The robot's upper back needs a cover, 200 a year, painted and smooth enough for a showroom. Heights count from the floor, x from the middle, y backward from the shoulder axis.

- Frame: M3 threads at x ±44, y 96, z 1285 and 1340.
- Chest half: meets it at y = 0. Six hexagon pillars, 5.5 mm across flats with M3 threads, come from it and end at (±98, 62, 1100), (±110, 52, 1280) and (±96, 62, 1385). Along the side seams it has ribs that reach behind this cover's wall, each 8 mm above one of this cover's own.
- Battery door: 108 mm wide, top at z 1262, running down past the cover.
- Waist seam: at y = 0, z 1045 in the middle and about 1075 at the sides. It rises 3 degrees toward the back, to about z 1051 in the middle.
- Collar: 158 mm wide at z 1380, back to y 76.
- Shoulder drives: 74 mm across, axis at z 1338. Above z 1290 the arms turn outside x ±129.4.
- Emergency stop: 16 mm switch with a 30 mm head, z 1312, panel at y 120.

It comes off for service.

This is a large, smooth shell that is seen from all sides. I mould it in PC-ABS and paint it. Everything opens straight back, so the mould needs no slides: the outer skin has 1.2 degrees of draft, its flattened sides 0.7, and the door and waist edges lie in the draw too. The wall is 2.2 mm.

The sides are flattened at x = ±128.5, which clears the arms by about 1 mm. The openings for the shoulder drives are 78 mm across and centred 1 mm in front of the axis so that they draw. At 76 mm they would touch the 74 mm drives at the back; 78 mm leaves 1 mm there. I ask the chest half's designer for 78 mm too, centred 1 mm behind the axis, so that its front edge clears the drives as well and the two halves meet without a step. The stop switch sits in a shallow 33 mm recess, which gives it a flat seat. Its head stays proud of the skin, where a hand can strike it.

All screws go in from behind through deep wells with 2.5 mm floors. Four wells reach the frame and six reach the pillars. A long pillar never ends exactly where it should, so six sloped ribs round the floor of each pillar's well lead it into a 6.5 mm opening, just over its 6.35 mm corners. Along the side seams, small ribs reach 4 mm behind the chest half's wall and stop it from sinking in. The chest half's ribs do the same for this cover's wall, so together they keep the two skins level.

The part in build123d (millimetres):

```python
"""Back cover. The finished part's origin lies 1270 above the floor; the heights below count from the floor."""

import math
from functools import cache
from types import SimpleNamespace as Sizes
from build123d import *

WAYS = {"+x": (0, 90, 0), "-x": (0, -90, 0), "+y": (-90, 0, 0), "-y": (90, 0, 0), "+z": (0, 0, 0), "-z": (180, 0, 0)}


def facing(way, x=0, y=0, z=0):
    """A seat at x, y, z whose own z looks that way."""
    return Location((x, y, z), WAYS[way])


SHOULDER_Z = 1338
WALL = 2.2
SEAM = 0.6
DRAFT, SKIN_DRAFT = 0.7, 1.2  # degrees on moulded covers, which part on the widest line
SHUT_OFF = 3  # degrees on the flanks of openings where a mould's halves shut on each other
FRONT, BACK = -1, 1
FAR = 600  # a cut that runs right through
METRIC = {2: (0.4, 2.4, 3.8, 1.5), 2.5: (0.45, 2.9, 4.5, 2), 3: (0.5, 3.4, 5.5, 2.5), 4: (0.7, 4.5, 7, 3), 5: (0.8, 5.5, 8.5, 4), 6: (1, 6.6, 10, 5), 8: (1.25, 9, 13, 6)}
COLLAR_ROWS = ((1380, 79, -106, 76, (2.3, 3.4)), (1390, 79, -105, 76, (2.3, 3.3)), (1406, 79, -100, 75, (2.3, 3)), (1413, 79, -86, 73, (2.2, 2.6)),
               (1422, 76, -72, 68, (2.1, 2.3)), (1429, 62, -64, 58, 2))
CHEST_ROWS = ((1040, 115, -113, 118, 3), (1090, 115, -115, 120, 3), (1150, 117, -117, 122, 3), (1198, 120, -119, 124, 3), (1222, 126, -120, 125, 3),
              (1250, 135, -121, 125, 3), (1290, 137, -121, 125, 3.1), (1340, 136, -116, 120, 3.2), (1372, 135, -109, 110, 3.2), (1396, 132, -95, 97, 3),
              (1411, 108, -80, 84, 2.6), (1424, 70, -56, 60, 2.2))
TAPPING = {2.2: (1.7, 2.5, 4.2, 9.5), 2.9: (2.3, 3.3, 5.5, 9.5)}
WELL_FLOOR = 2.5  # under the head of a cover screw
BOSS_WALL, POST, PILOT_DEPTH, MOUNT_WELL = 1.4, 5.4, 24, 6.6  # posts and screw wells of the moulded covers
RIB = 1.2  # at its tip
PILLAR_GUIDE = Sizes(bore=6.5, land=1.5, length=6)  # six sloped ribs on a well's floor lead the pillar's end to its screw hole
SEAM_TAB = Sizes(depth=5, reach=4, play=0.2, step=8)  # ribs that reach across the seam behind the other half's wall, in pairs from each half
STAY_GUSSET = ((4, 1.5), (19, 50))  # half width and distance from the end of a stay
CODE_RING = Sizes(bore=14, rotor=17.5, outside=21, width=1.5, gap=1.5)  # gap: from the board to each ring or disc, over a chip 1 high at most
BOARD_THICKNESS = 1.6
LIMB_SOCKET = Sizes(name="Drive socket", size=(20, 5.2, 5.5), way=(8.5, 3.6, 4), pitch=9.5)
LIMB_BOARD = Sizes(name="Limb driver board", d=47, hole=12.5, circle=40, screws=2, start=0, leads=20.5, lead_way=(3, 3), tails=((2.6, 0),),
                   plug=LIMB_SOCKET, socket=facing("+z", 0, -18.5, BOARD_THICKNESS))  # three phases of 0.5 mm2 and the thermistor's pair, twisted into one lead


def motor(od, stack, length, gap, bore, rim, torque, rpm, grams):
    return Sizes(od=od, stack=stack, length=length, gap=gap, bore=bore, rim=rim, grams=grams, head=(length - stack) / 2,
                 name=f"frameless torque motor {od} x {stack}, bore {bore}, {torque} N m, {rpm} rpm at 48 V, with thermistor")


def strain_wave(**sizes):
    s = Sizes(**sizes, board=LIMB_BOARD, shoulder=11, dowel=(3, 10))
    s.od = s.motor.od + 14
    s.mount = (s.od - 7.5, 6, 3)
    s.spline = s.shoulder + s.cup
    s.wall = s.spline + s.teeth
    s.stack = s.wall + 8 + s.motor.head
    s.end = s.stack + s.motor.stack + s.motor.head + 3
    s.bearings = (s.wall + 2, s.end - 2)
    s.board_seat = s.bearings[1] + 9
    s.code_seat = s.board_seat - CODE_RING.gap - CODE_RING.width
    s.back = s.board_seat + 5.5
    return s


SIZE_17 = strain_wave(name="Size 17", motor=motor(60, 10, 19, 43, 33, 1.8, 0.5, 4000, (140, 54)), cup=21.4, teeth=6.5, pitch_circle=43.2, boss=27.2, boss_circle=19, boss_screw=(5, 12),
                      race=46, output=(34, 8, 4), pilot=20, grams=(175, 120, 75, 30, 45), rating=(24, 54, 170))
SPINE_X, SPINE_PLATE = 48, 8  # outer face of the trunk's side plates
DECK_Z, DECK_THICKNESS = 1000, 12
SPINE_BOTTOM = DECK_Z + DECK_THICKNESS
SPINE_FRONT = -72
SPINE_BACK = 96
FRONT_PLATE = 3
SPINE_MIDDLE = SPINE_X - SPINE_PLATE / 2
CHEST_STAYS = ((88, 1278), (65, 1110))
CHEST_COVER = Sizes(well=13, pillar=120, tabs=(1092, 1134, 1174, 1260), stays=[(x * side, SPINE_FRONT - FRONT_PLATE, z) for x, z in CHEST_STAYS for side in (-1, 1)],
                    ties=[(x * side, y, z) for x, y, z in ((98, -58, 1100), (110, -68, 1280), (96, -58, 1385)) for side in (-1, 1)],
                    mounts=[(SPINE_MIDDLE * side, SPINE_BACK, z) for z in (1285, 1340) for side in (-1, 1)])
CHEST_AT = Pos(Z=1270)
SHOULDER_FLAT = 128.5
COLLAR_NOTCH = ((88, 1450), (58.5, 1381, 10))  # shows the collar's cameras, right half
NECKLINE = (2.4, 3.8)  # fullness of the opening for the collar: back, front
WAIST = ((160, 1102), (112, 1074.5, 60), (55, 1045, 120))  # the seam of chest and skirt, right half
DOOR = Sizes(half=54, bottom=SPINE_BOTTOM - 3, top=1262)
LIGHT_TOP = ((108, 1294), (64, 1292, 25), (36, 1309, 25))
LIGHT_BOTTOM = ((34, 1297, 25), (64, 1283, 25), (108, 1289))
CREASE_DROP, CREASE_WIDTH, RELIEF = 13, 5, 0.7  # the crease that follows the light strip; depth of creases and facets
BREAST_HOLLOW = Sizes(at=Pos(0, -113.5, 1344) * Rot(X=-10), radius=900)  # a shallow dish between collar and light strip
VENT_Y, VENT_Z, VENT_RAKE, VENT_PITCH, VENTS = -22, 1191, 3.2, 8.6, 7
STOP_BUTTON = facing("+y", 0, 120, 1312)
UP = (Align.CENTER, Align.CENTER, Align.MIN)
DOWN = (Align.CENTER, Align.CENTER, Align.MAX)
CUT = Mode.SUBTRACT
UPRIGHT = Plane((0, 0, 0), x_dir=(0, 0, 1), z_dir=(0, 1, 0))  # rows: z, x from, x to, y from, y to


def polar(radius, angle):
    return radius * math.cos(math.radians(angle)), radius * math.sin(math.radians(angle))


def lean(depth):
    """How far a shut-off face leans over that depth."""
    return depth * math.tan(math.radians(SHUT_OFF))


def across(axis, at):
    """The sketch plane square to an axis: (y, z) for x, (x, z) for y, (x, y) for z."""
    return {"x": Plane.YZ.offset(at), "y": Plane.XZ.offset(-at), "z": Plane.XY.offset(at)}[axis]


def outline(*corners):
    """A closed sketch through corners (u, v) or (u, v, radius)."""
    points = [c[:2] for c in corners]
    clockwise = sum((b[0] - a[0]) * (b[1] + a[1]) for a, b in zip(points, points[1:] + points[:1])) > 0
    with BuildSketch(mode=Mode.PRIVATE) as sketch:
        Polygon(*(points[::-1] if clockwise else points), align=None)
        for u, v, radius in (c for c in corners if len(c) == 3):
            fillet(sketch.vertices().sort_by_distance((u, v, 0))[0], radius)
    return sketch.sketch


def both_sides(*corners):
    """The same for a shape that is symmetric about u = 0, from its right half."""
    return outline(*corners, *((-c[0], *c[1:]) for c in reversed(corners) if c[0]))


def disc(diameter, u=0, v=0):
    with BuildSketch(mode=Mode.PRIVATE) as sketch:
        with Locations((u, v)):
            Circle(diameter / 2)
    return sketch.sketch


def pad(u0, u1, v0, v1, radius=0):
    return outline(*((u, v, radius) if radius else (u, v) for u, v in ((u0, v0), (u1, v0), (u1, v1), (u0, v1))))


def lever(a, a_diameter, b, b_diameter):
    """Two eyes and the tangents between them."""
    way = math.degrees(math.atan2(b[1] - a[1], b[0] - a[0]))
    spread = math.degrees(math.acos((a_diameter - b_diameter) / 2 / math.dist(a, b)))
    on_a, on_b = ([Vector(*c) + Vector(*polar(d / 2, way + t)) for t in (-spread, back, spread)] for c, d, back in ((a, a_diameter, 180), (b, b_diameter, 0)))
    with BuildSketch(mode=Mode.PRIVATE) as sketch:
        with BuildLine():
            ThreePointArc(*on_a)
            Line(on_a[2], on_b[2])
            ThreePointArc(*on_b)
            Line(on_b[0], on_a[0])
        make_face()
    return sketch.sketch


def slab(sketch, axis, start, end, mode=Mode.ADD):
    """Extrudes a sketch along an axis from start to end."""
    return extrude(across(axis, start) * sketch, amount=end - start, dir=[float(axis == a) for a in "xyz"], mode=mode)


def flared(sketch, axis, start, end, mode=CUT, angle=DRAFT):
    """The same, growing by the draft as it goes."""
    way = Vector(*(math.copysign(axis == a, end - start) for a in "xyz"))
    with BuildPart(mode=Mode.PRIVATE) as prism:
        slab(sketch, axis, min(start, end), max(start, end))
        draft([face for face in prism.faces() if abs(face.normal_at().dot(way)) < 0.5], Plane(across(axis, start).origin, z_dir=way), -angle)
    add(prism.part, mode=mode)


def turned(*corners, mode=Mode.ADD):
    """Revolves corners (diameter, z) about z; (diameter, z, c) is chamfered by c."""
    points = []
    for before, (d, z, *broken), after in zip(corners[-1:] + corners[:-1], corners, corners[1:] + corners[:1]):
        here = Vector(d / 2, z)
        points += [here + (Vector(o[0] / 2, o[1]) - here).normalized() * broken[0] for o in (before, after)] if broken else [here]
    return revolve(Plane.XZ * outline(*((p.X, p.Y) for p in points)), Axis.Z, mode=mode)


def drilled(seats, diameter, depth):
    with Locations(*seats):
        Cylinder(diameter / 2, depth, align=DOWN, mode=CUT)


def cleared(seats, thread, depth, sunk=0):
    """Clearance holes, counterbored by sunk."""
    drilled(seats, METRIC[thread][1], depth)
    if sunk:
        drilled(seats, METRIC[thread][2] + 1, sunk)


def section(x, y0, y1, z0, z1, above, below, mid, draft=0):
    """The outline across X at x, widest at mid. above, below: 2 is an ellipse, 3 full, 6 nearly square."""
    edges = []
    for power, high in ((above, z1 - mid), (below, z0 - mid)):
        points, taper = [], abs(high) * math.tan(math.radians(draft))
        for k in range(13):
            c, s = (round(v, 12) for v in polar(1, k * 15))
            reach = (abs(c) ** power + s**power) ** (-1 / power)
            points.append(Vector(x, (y0 + y1) / 2 + ((y1 - y0) / 2 - taper * reach * s) * reach * c, mid + high * reach * s))
        edges.append(Edge.make_spline(points, [Vector(0, -taper, way * high) * (math.pi / 12) for way in (1, -1)], parameters=list(range(13)), scale=False))
    return Wire(edges)


def even(rows, count=22):
    """Rows at even steps, on curves that pass through the given ones and never overshoot them."""
    steps = [math.hypot(b[0] - a[0], 2 * max(abs(v - u) for u, v in zip(a[1:5], b[1:5]))) for a, b in zip(rows, rows[1:])]
    rates = [[(v - u) / h for u, v in zip(a, b)] for a, b, h in zip(rows, rows[1:], steps)]
    slopes = [rates[0], *([2 * p * q / (p + q) if p * q > 0 else 0 for p, q in zip(a, b)] for a, b in zip(rates, rates[1:])), rates[-1]]
    out = []
    for i in range(count):
        s, k = i * sum(steps) / (count - 1), 0
        while k < len(steps) - 1 and s > steps[k]:
            s, k = s - steps[k], k + 1
        t, h = s / steps[k], steps[k]
        out.append([(1 + 2 * t) * (1 - t) ** 2 * a + t * (1 - t) ** 2 * h * p + t * t * (3 - 2 * t) * b + t * t * (t - 1) * h * q
                    for a, b, p, q in zip(rows[k], rows[k + 1], slopes[k], slopes[k + 1])])
    return out


@cache
def skin(rows, wall=0.0, shut="", at=UPRIGHT, draft=0):
    """A smooth solid through rows (along, from, to, from, to, fullness, widest line).
    With wall: the room inside it, which runs out past each end that shut doesn't name ("start", "end")."""
    rows = even([(*r[:5], *(r[5] if isinstance(r[5], tuple) else (r[5], r[5])), r[6] if len(r) > 6 else 0) for r in rows])
    if wall:
        inner = []
        for before, row, after in zip(rows[:1] + rows[:-1], rows, rows[1:] + rows[-1:]):
            flares = [(after[i] - before[i]) / (after[0] - before[0]) * (-1) ** i for i in range(1, 5)]
            shift = wall * math.sin(math.atan(max(flares, key=abs))) * min(max(map(abs, flares)), 1) ** 2
            inner.append([row[0] + shift, *(row[i] - (-1) ** i * (wall * math.hypot(1, f) - shift * f) for i, f in enumerate(flares, 1)), *row[5:]])
        inner[0][0] = rows[0][0] + (wall if "start" in shut else -0.5)
        inner[-1][0] = rows[-1][0] - (wall if "end" in shut else -0.5)
        rows = inner
    return Solid.make_loft([at * section(*row, draft) for row in rows])


def drafted_skin(rows, wall=0.0, shut="", at=UPRIGHT):
    return skin(rows, wall, shut, at, SKIN_DRAFT)


def centred(*rows):
    """Rows of a symmetric body from (along, half width, ...)."""
    return tuple((r[0], -r[1], *r[1:]) for r in rows)


def mount_seats(mounts, lift=0):
    return [facing("+y", x, y + lift, z) for x, y, z in mounts]


def moulded(body, core):
    with BuildPart() as cover:
        add(body)
        add(core, mode=CUT)
    return cover.part


def about(origin, *solids):
    return [origin.inverse() * solid for solid in solids]


def cut_cones(seats, diameter):
    """The draft grows with the depth."""
    with BuildPart(mode=Mode.PRIVATE) as pin:
        turned((0, 0), *((diameter + 2 * depth * math.tan(math.radians(DRAFT + depth / 500)), depth) for depth in (0, 70, 120, 160, 220)), (0, 220))
    with Locations(*seats):
        add(pin.part, mode=CUT)


def cut_posts(seats):
    """In a core: posts with their pilot holes."""
    with BuildPart(mode=Mode.PRIVATE) as posts:
        with Locations(*seats):
            Cone(POST / 2, POST / 2 + 70 * math.tan(math.radians(DRAFT)), 70, align=UP)
            Cylinder(TAPPING[2.9][0] / 2, PILOT_DEPTH, align=UP, mode=CUT)
    add(posts.part, mode=CUT)


def pillar_seats(c, lift=0):
    return mount_seats(c.ties, c.pillar + lift)


def cut_wells(c):
    """In the body of a back half."""
    cut_cones(pillar_seats(c, WELL_FLOOR), c.well)
    cut_cones(mount_seats(c.mounts, WELL_FLOOR), MOUNT_WELL)
    cleared(pillar_seats(c, WELL_FLOOR) + mount_seats(c.mounts, WELL_FLOOR), 3, WELL_FLOOR + 1)


def cut_pillar_guides(c):
    g, boss = PILLAR_GUIDE, c.well + 2 * BOSS_WALL
    with BuildPart(mode=Mode.PRIVATE) as guide:
        for angle in (30, 90, 150):
            flared(Rot(Z=angle) * pad(-boss, boss, -RIB / 2, RIB / 2), "z", -g.length, 0, Mode.ADD)
        sunk((g.bore, 0), (g.bore + 0.1, g.land), (boss - 2, g.length), (boss - 0.6, g.length), (boss - 0.4, 0), mode=Mode.INTERSECT)
    with Locations(*pillar_seats(c)):
        add(guide.part, mode=CUT)


def cut_seam_tabs(side, walls):
    """walls: the points of the inner skin at the seam where they stand."""
    t = SEAM_TAB
    for wall in walls:
        x, out = wall.X, math.copysign(1, wall.X)
        with BuildPart(mode=Mode.PRIVATE) as tab:
            flared(pad(x - out * t.depth, x + out, wall.Z - RIB / 2, wall.Z + RIB / 2), "y", -side * t.reach, side * 70, Mode.ADD)
            corners = (-t.play, SEAM / 2), (-t.play - 0.1, -t.reach / 2), (-1.5, -t.reach - 0.5), (3, -t.reach - 0.5), (3, SEAM / 2)
            slab(outline(*((x + out * u, side * v) for u, v in corners)), "z", wall.Z - 3, wall.Z + 3, CUT)
        add(tab.part, mode=CUT)


def part_core(side, c, room=None):
    """Makes the room inside a cover the core of its front or back half. room: the inner skin, if the seam has tabs."""
    slab(pad(-FAR, FAR, -FAR, 3 * FAR), "y", side * SEAM / 2, -side * FAR)
    for z in c.tabs:
        cut_seam_tabs(side, [point for point, _ in room.find_intersection_points(Axis((-FAR, SEAM / 2, z - side * SEAM_TAB.step / 2), (1, 0, 0)))])
    if side == FRONT:
        cut_posts([facing("-y", *tie) for tie in (*c.ties, *c.stays)])
    else:
        cut_cones(pillar_seats(c), c.well + 2 * BOSS_WALL)
        cut_cones(mount_seats(c.mounts), MOUNT_WELL + 2 * BOSS_WALL)
        cut_pillar_guides(c)


def cut_gussets(stays):
    """In a front half's core: a rib on each side of a stay."""
    (tip, start), (foot, end) = STAY_GUSSET
    with BuildPart(mode=Mode.PRIVATE) as gussets:
        for way in (-1, 1):
            flared(pad(way * (POST / 2 - 0.7), way * foot, -RIB / 2, RIB / 2), "y", -start, -end, Mode.ADD, 0.55)
        slab(both_sides((tip, -start), (foot, -end)), "z", -FAR, FAR, Mode.INTERSECT)
    with Locations(*stays):
        add(gussets.part, mode=CUT)


def sunk(*corners, mode=Mode.ADD):
    """Revolves corners (diameter, depth)."""
    return turned(*((c[0], -c[1], *c[2:]) for c in corners), mode=mode)


def below_waist(lift):
    return both_sides(*((c[0], c[1] + lift, *c[2:]) for c in reversed(WAIST)), (200, WAIST[0][1]), (200, 800))


def light_outline(play=0):
    top, bottom = ([(c[0] + play * (len(c) == 2), c[1] + way * play, *c[2:]) for c in row] for row, way in ((LIGHT_TOP, 1), (LIGHT_BOTTOM, -1)))
    return both_sides(*reversed(top), *reversed(bottom))


def door_outline(play=0):
    return pad(-DOOR.half - play, DOOR.half + play, DOOR.bottom - play, DOOR.top + play, 8 + play)


def relief(sketch, rows):
    """Sinks an outline into the front of a moulded cover."""
    with BuildPart(mode=Mode.PRIVATE) as skim:
        flared(sketch, "y", -60, -130, Mode.ADD)
        add(drafted_skin(rows, RELIEF), mode=CUT)
    add(skim.part, mode=CUT)


def crease_outline():
    upper, lower = ([(c[0], c[1] - drop, *c[2:]) for c in LIGHT_BOTTOM] for drop in (CREASE_DROP, CREASE_DROP + CREASE_WIDTH))
    return both_sides(*upper, *reversed(lower))


def shoulder_flats(side, wall):
    x, z = SHOULDER_FLAT - wall, SHOULDER_Z - 54
    for way in (-1, 1):
        flared(outline((way * x, 1500), (way * x, z, 10), (way * (x + 22), z - 32), (way * (x + 22), 1500)), "y", -side, side * 130)


def breast_hollow(wall):
    h = BREAST_HOLLOW
    with Locations(h.at * Pos(Y=-h.radius)):
        Sphere(h.radius + wall, mode=CUT)


def cut_chest_openings(side):
    """In body and core alike, so that the mould parts along the cover's edge."""
    flared(below_waist(SEAM / 2), "y", -side, side * 160, angle=SHUT_OFF)
    if side == FRONT:
        flared(both_sides(*COLLAR_NOTCH), "y", -60, -130, angle=SHUT_OFF)


def chest_form(side):
    rows, (z, half, front, back, _) = centred(*CHEST_ROWS), COLLAR_ROWS[0]
    with BuildPart() as body:
        add(drafted_skin(rows))
        shoulder_flats(side, 0)
        cut_chest_openings(side)
        if side == FRONT:
            flared(light_outline(0.05), "y", -88, -130)
            relief(crease_outline(), rows)
            breast_hollow(0)
            with BuildPart(mode=CUT):
                for k in range(VENTS):
                    v, y = VENT_Z + k * VENT_PITCH, VENT_Y - k * VENT_RAKE
                    slab(lever((y - 13, v + 1.5), 3.6, (y + 13, v - 1.5), 3.6), "x", -FAR, FAR)
        else:
            flared(door_outline(SEAM), "y", 100, 160)
            cut_cones([STOP_BUTTON], 33)
            drilled([STOP_BUTTON], 16.2, 5)  # IEC 60947-5-1, 16 mm
            cut_wells(CHEST_COVER)
    with BuildPart() as core:
        add(room := drafted_skin(rows, WALL))
        shoulder_flats(side, WALL)
        if side == FRONT:
            breast_hollow(WALL)
        slab(disc(SIZE_17.od + 4, -side, SHOULDER_Z), "x", -FAR, FAR)  # centred 1 beyond the seam so that it draws, which leaves 1 to the drive
        extrude(Face(UPRIGHT * section(z - 0.3, -half - 4 * SEAM, half + 4 * SEAM, front - SEAM, back + SEAM, *NECKLINE, 0, SHUT_OFF)), amount=60, dir=(0, 0, 1))
        slab(both_sides((0, z + 58), (130, z + 58 - lean(130)), (130, z + 70)), "x", -FAR, FAR, CUT)
        cut_chest_openings(side)
        cut_cones([STOP_BUTTON * Pos(Z=-3)], 37.4)
        part_core(side, CHEST_COVER, room)
        if side == FRONT:
            cut_gussets(CHEST_COVER.stays)
    return about(CHEST_AT, body.part, core.part)


side = BACK

result = moulded(*chest_form(side))
```
